Design the lever that turns an ankle motor's torque into the pull of a rod, on a running biped's shin.
- Drive output, level with the shin plate: face 52 mm across, pilot 28 mm and 2.5 mm high, six M5 threads on a 40 mm circle, one 5 mm dowel on that circle opposite the lever.
- Rod end: ball centre 70 mm from the axis and 35 mm out from the output face. The ball is 16 mm wide and held by an M8 screw.
- Cables up to 8.5 mm high lie on the shin plate under the lever's path.
- Beyond 64 mm radius, the lever can come over the edge of a cover 10 mm high.
- Torque: 151 N·m peak, reversing every stride. With the toes right down the rod stands 55° off square to the lever, and farther off if the foot is also rolled; there the controller keeps the rod's force to 3.8 kN.
- Yearly need: eight.

The rod pulls with 151 / 0.07 = 2.2 kN when square to the lever, and it pulls well outside the lever's own plane. So the arm is twisted as well as bent, and its thickness follows from that.

It is milled from 7075 plate. A 52 mm boss lifts the arm 9 mm off the shin plate, over the cables. The arm tapers from 27 mm radius at the hub to 9 mm at the tip. At 44 mm out it is 32 mm wide and 9 thick, not counting the radius of the step there, and the twist is 2.16 kN × 21.5 mm = 46 N·m. At the end of travel, up to 3.8 kN nearly along the lever also bends it there by at most 82 N·m, or about 190 MPa. Farther out it narrows, so it becomes 4 mm thicker on the outside.

The inner corner at that step has a radius of 2 mm, and so has the one where the hub's boss meets the arm. At the step the twist makes 46 N·m / (0.28 × 32 × 9² mm³) = 63 MPa of shear, one way and the other in every stride. A sharp corner can nearly double that, past the 90 MPa or so that 7075 bears for long when the load reverses. With the radius it grows by about a quarter, to 79 MPa. Round the back of the hub the arm stands only 1 mm past the boss, so there the radius runs out at the edge.

Past 62 mm the underside is cut back by 2.5 mm, which leaves 1.5 mm over the cover's edge. The inner corner of this cut has a radius of 2 mm too, which ends at 64 mm and so stays clear of the cover. The arm is 22 mm wide and 10.5 thick there, and without the ball boss's help the twist makes 39 N·m / (0.25 × 22 × 10.5² mm³) = 64 MPa, as much as at the step, so a sharp corner would do as much harm here. A 16 mm boss carries the ball at its height, with an M8 thread right through. Its foot has the same radius, 13 mm below the ball's centre: 2.16 kN × 13 mm = 28 N·m bends it by 28 N·m / 377 mm³ = 74 MPa, and a sharp corner can double that to nearly the 160 MPa that 7075 bears in reversed bending. With the radius it grows by about 60%, to 118 MPa. The arm's tip stands only 1 mm past this boss, so there too the radius runs out at the edge. The output screws are sunk, with 5.5 mm under their heads.

The part in build123d (millimetres):

```python
"""Ankle crank. z = 0 is the drive's output face; the crank stands out from it toward -z, and the lever points along +x."""

import math
from dataclasses import dataclass, replace
from build123d import *

FRONT = (1, 0, 0)
OUT = (0, 1, 0)
UP = (0, 0, 1)
DOWN = (0, 0, -1)
ANKLE_CRANK, CRANK_BALL_Y = 70, 66
LEAD_IN = 0.5
NEEDLE_PLAY = 0.025  # a raceway over the needles and their m6 pin
CLEAR = {3: 3.4, 4: 4.5, 5: 5.5, 6: 6.6, 8: 9, 10: 11}
COUNTERBORE = {3: 6.5, 4: 8, 5: 9.5, 6: 11}
PILOT_HEIGHT = 2.5
WEB_Z = 7
ROLLER_Z, ROLLER_SECTION = 5, 8
CARRIER_Z = 7.5
CARRIER_PLATE = 3.5
PLANET_WASHER, PLANET_FLOAT = 0.5, 0.15  # at each end of a planet
CHEEK = CARRIER_PLATE + PLANET_WASHER
SHIELD_WALL = 1
SHIELD_GAP = 0.5
SUN_NECK = 30.4
TORQUE_CONSTANT = 0.12  # N m for an ampere of amplitude: 48 V then turns an unloaded 23:1 joint at 15 rad/s
BOARD_LIFT = 4
BOARD_T = 1.6
ENCODER_LIFT = 1.3
ENCODER_T = 2
ENCODER_NUT = (25, 1.5, 2)


@dataclass(frozen=True)
class Drive:
    """Sizes of a frameless motor with its compound planetary reducer."""

    size: str
    series: str  # names the pieces that drums of one diameter share
    flange: str
    module: float
    sun_teeth: int
    wheel_teeth: int
    pinion_teeth: int
    efficiency: float
    seat_z: float  # the fixed ring's seat
    wheel_face: float
    pin: float
    needle: tuple  # diameter of the needles, and the width of each of a planet's two rows
    journal: float  # the wheel's seat on the pinion
    carrier_d: float
    seal_d: float  # the rotor hub's nose in the grease shield, which the sun's teeth pass
    boss: float
    pilot: float
    out_circle: float
    out_count: int
    out_screw: int
    roller_bore: float
    cup_d: float
    fixed_circle: float
    fixed_d: float
    fixed_dowel: int
    ring_screw_length: int
    stator_d: float
    stator_bore: float
    stack: float
    core_d: float
    rib_d: float
    flute: float
    tie_circle: float
    tie_screw: int
    motor_rated: float  # N m
    motor_peak: float
    rollers: int = 1  # crossed roller bearings side by side
    drum_end: float = 82  # rear face of the driver ring
    planets: int = 3
    shift: float = 0  # profile shift of pinion and output ring, in modules
    root_round: float = 0.3  # height of a full radius in the rings' roots, in modules
    relief: float = 0  # between the pinion's teeth and the wheel, where they reach past the tips of sun and fixed ring
    post_dowel: tuple = (-0.5, 7)  # outward and sideways of a post's screw
    torque_constant: float = TORQUE_CONSTANT

    fixed_teeth = property(lambda d: d.sun_teeth + 2 * d.wheel_teeth)
    output_teeth = property(lambda d: d.sun_teeth + d.wheel_teeth + d.pinion_teeth)
    carrier_ratio = property(lambda d: 1 / (1 - d.fixed_teeth * d.pinion_teeth / (d.wheel_teeth * d.output_teeth)))
    ratio = property(lambda d: d.carrier_ratio * (1 + d.fixed_teeth / d.sun_teeth))
    orbit = property(lambda d: d.module * (d.sun_teeth + d.wheel_teeth) / 2)
    setback = property(lambda d: (d.rollers - 1) * ROLLER_SECTION)  # of gears and motor, behind a second bearing
    flange_end = property(lambda d: WEB_Z + d.setback / 2)  # the output flange is thicker inside a pair of bearings, so that it doesn't pry on its screws
    roller_end = property(lambda d: ROLLER_Z + d.rollers * ROLLER_SECTION)
    gear_end = property(lambda d: d.seat_z + d.wheel_face)
    post_end = property(lambda d: d.gear_end + PLANET_WASHER)
    planet_length = property(lambda d: d.gear_end - CARRIER_Z - CHEEK - 2 * PLANET_FLOAT)
    pinion_face = property(lambda d: d.planet_length - d.wheel_face)
    cage_d = property(lambda d: d.pin + 2 * d.needle[0])
    raceway = property(lambda d: d.cage_d + NEEDLE_PLAY)
    flange_circle = property(lambda d: d.roller_bore - 5)
    roller_d = property(lambda d: d.roller_bore + 2 * ROLLER_SECTION)
    hub_z = property(lambda d: d.gear_end + CHEEK + SHIELD_GAP)
    sun_necked = property(lambda d: d.module * (d.sun_teeth - 2.5) > SUN_NECK)  # else its teeth run on to the rotor hub, and are its shoulder
    sun_teeth_end = property(lambda d: d.gear_end + 0.5 if d.sun_necked else d.hub_z)
    stack_z = property(lambda d: d.hub_z + SHIELD_WALL + SHIELD_GAP)
    magnet_bore = property(lambda d: d.stator_bore - 12)
    window = property(lambda d: (d.magnet_bore - 54) / 2)  # in the rotor hub's web
    bearing_z = property(lambda d: d.hub_z + 6)
    rear = property(lambda d: d.bearing_z + d.stack + 2)
    lead_r = property(lambda d: d.stator_bore / 2 + 2.5)  # outside the bore, so that the rotor passes the leads
    board_d = property(lambda d: d.stator_bore + 14)
    cap_d = property(lambda d: d.stator_d + 2)
    board_z = property(lambda d: d.rear + BOARD_LIFT)
    encoder_z = property(lambda d: d.board_z + BOARD_T + ENCODER_LIFT)
    tube_end = property(lambda d: d.encoder_z + ENCODER_T + ENCODER_NUT[2])


SMALL = Drive("Small", "Small", "Small", module=0.8, sun_teeth=42, wheel_teeth=30, pinion_teeth=24, efficiency=0.93,
              seat_z=21.5, wheel_face=8, pin=6, needle=(1.5, 8), journal=14, carrier_d=71, seal_d=36,
              boss=68, pilot=40, out_circle=55, out_count=8, out_screw=5, roller_bore=90, cup_d=86,
              fixed_circle=94, fixed_d=102, fixed_dowel=3, ring_screw_length=12, stator_d=104, stator_bore=82, stack=14,
              core_d=112, rib_d=122, flute=17, tie_circle=114, tie_screw=4, motor_rated=2.6, motor_peak=7.1)
ANKLE = replace(SMALL, flange="Ankle", boss=52, pilot=28, out_circle=40, out_count=6)
OUTPUT_GRIP = 5.5
SHIN_GAP = 25
SHIN_PLATE = 6
SHIN_FACE = SHIN_GAP + SHIN_PLATE
ANKLE_CRANK_T, ANKLE_CRANK_STEP, ANKLE_CRANK_TIP = 18, 9, 9  # the arm passes over the cables at the shin's windows
ANKLE_LAND_R, ANKLE_LAND_H = 44, 4  # the arm is thicker where it is narrow, since the overhung ball twists it
ANKLE_RELIEF_R, ANKLE_RELIEF_H = 62, 2.5  # under the arm's tip, which passes over the rim of the next driver's cover from 64 on
ANKLE_CRANK_ROOT = 2  # radius of the inner corners, since the load reverses every stride
BALL_WIDTH = 16


def polar(radius, angle):
    return radius * math.cos(math.radians(angle)), radius * math.sin(math.radians(angle))


def mouth(at, out, x=None):
    """A place on a face, with z pointing out of the material."""
    return Location(Plane(at, x_dir=x or (OUT if abs(out[0]) > 0.9 else FRONT), z_dir=out))


def circle_of(diameter, angles, z, out=UP):
    return [mouth((*polar(diameter / 2, a), z), out) for a in angles]


def spaced(count, start=None):
    """Evenly spaced angles that straddle the x axis, or begin at start."""
    return [(180 / count if start is None else start) + k * 360 / count for k in range(count)]


def within(frame, mouths):
    return [frame * m for m in mouths]


def belt(*circles):
    """The outline that runs anticlockwise round circles (x, y, radius) and their tangents; a negative radius is a hollow."""
    tangents = []
    for (x0, y0, r0), (x1, y1, r1) in zip(circles, circles[1:] + circles[:1]):
        nx, ny = polar(1, math.degrees(math.atan2(y1 - y0, x1 - x0) - math.acos((r0 - r1) / math.hypot(x1 - x0, y1 - y0))))
        tangents.append((Vector(x0 + r0 * nx, y0 + r0 * ny), Vector(x1 + r1 * nx, y1 + r1 * ny)))
    with BuildSketch() as shape:
        with BuildLine():
            for (start, end), (onward, _) in zip(tangents, tangents[1:] + tangents[:1]):
                Line(start, end)
                TangentArc(end, onward, tangent=end - start)
        make_face()
    return shape.sketch


def drill(mouths, diameter, depth):
    with Locations(*mouths):
        Cylinder(diameter / 2, depth, align=(Align.CENTER, Align.CENTER, Align.MAX), mode=Mode.SUBTRACT)


def boss(mouths, diameter, height):
    with Locations(*mouths):
        Cylinder(diameter / 2, height, align=(Align.CENTER, Align.CENTER, Align.MIN))


def countersink(mouths, diameter, hole):
    with Locations(*mouths):
        Cone(hole / 2, diameter / 2, (diameter - hole) / 2, align=(Align.CENTER, Align.CENTER, Align.MAX), mode=Mode.SUBTRACT)


def counterbore(mouths, size, sunk, depth):
    drill(mouths, CLEAR[size], depth)
    drill(mouths, COUNTERBORE[size], sunk)


def seat(mouths, diameter, depth):
    """A fitting bore with its lead-in."""
    drill(mouths, diameter, depth)
    countersink(mouths, diameter + 2 * LEAD_IN, diameter)


def output_screws(d, z=0):
    return circle_of(d.out_circle, spaced(d.out_count), z, DOWN)


def output_dowel(d, z=0, out=DOWN):
    return circle_of(d.out_circle, [180], z, out)


def output_mount(d, frame, thickness, grip, way=None):
    """Pilot, dowel hole and counterbores of a piece that lies on a drive's output; way narrows the opening behind the pilot."""
    seat([frame], d.pilot, PILOT_HEIGHT + 0.5 if way else thickness)
    if way:
        drill([frame], way, thickness)
    counterbore(within(frame, output_screws(d, -thickness)), d.out_screw, thickness - grip, thickness)
    drill(within(frame, output_dowel(d, out=UP)), d.out_screw, thickness)


hub, thick, step, tip = ANKLE.boss / 2, ANKLE_CRANK_T, ANKLE_CRANK_STEP, CRANK_BALL_Y - BALL_WIDTH / 2 - SHIN_FACE
arm = belt((0, 0, hub + 1), (ANKLE_CRANK, 0, ANKLE_CRANK_TIP))
blank = 2 * ANKLE_CRANK  # radius of a disc on which all the root radii have room; it is then cut to the arm's outline
with BuildPart() as crank:
    with BuildSketch(Plane.XY.offset(-thick)):
        Circle(blank)
    extrude(amount=thick - step)
    for face, radius, height, mode in ((thick, ANKLE_LAND_R, ANKLE_LAND_H, Mode.ADD), (step, ANKLE_RELIEF_R, ANKLE_RELIEF_H, Mode.SUBTRACT)):
        with BuildSketch(Plane.XY.offset(-face)):
            Circle(blank)
            Circle(radius, mode=Mode.SUBTRACT)
        extrude(amount=-height, mode=mode)
    boss([Pos(0, 0, -step)], ANKLE.boss, step)
    boss([mouth((ANKLE_CRANK, 0, -thick), DOWN)], 16, tip - thick)
    # Radius and z of the inner corners: land, relief, hub's boss and ball's boss
    roots = [(ANKLE_LAND_R, -thick), (ANKLE_RELIEF_R, -step - ANKLE_RELIEF_H), (hub, -step), (16 / 2, -thick - ANKLE_LAND_H)]
    fillet([e for e in crank.edges().filter_by(GeomType.CIRCLE) if (round(e.radius, 3), round(e.arc_center.Z, 3)) in roots], ANKLE_CRANK_ROOT)
    extrude(arm, 2 * tip, both=True, mode=Mode.INTERSECT)
    output_mount(ANKLE, Location(), thick, OUTPUT_GRIP)
    drill([mouth((ANKLE_CRANK, 0, -tip), DOWN)], 8, tip)

result = crank.part
```
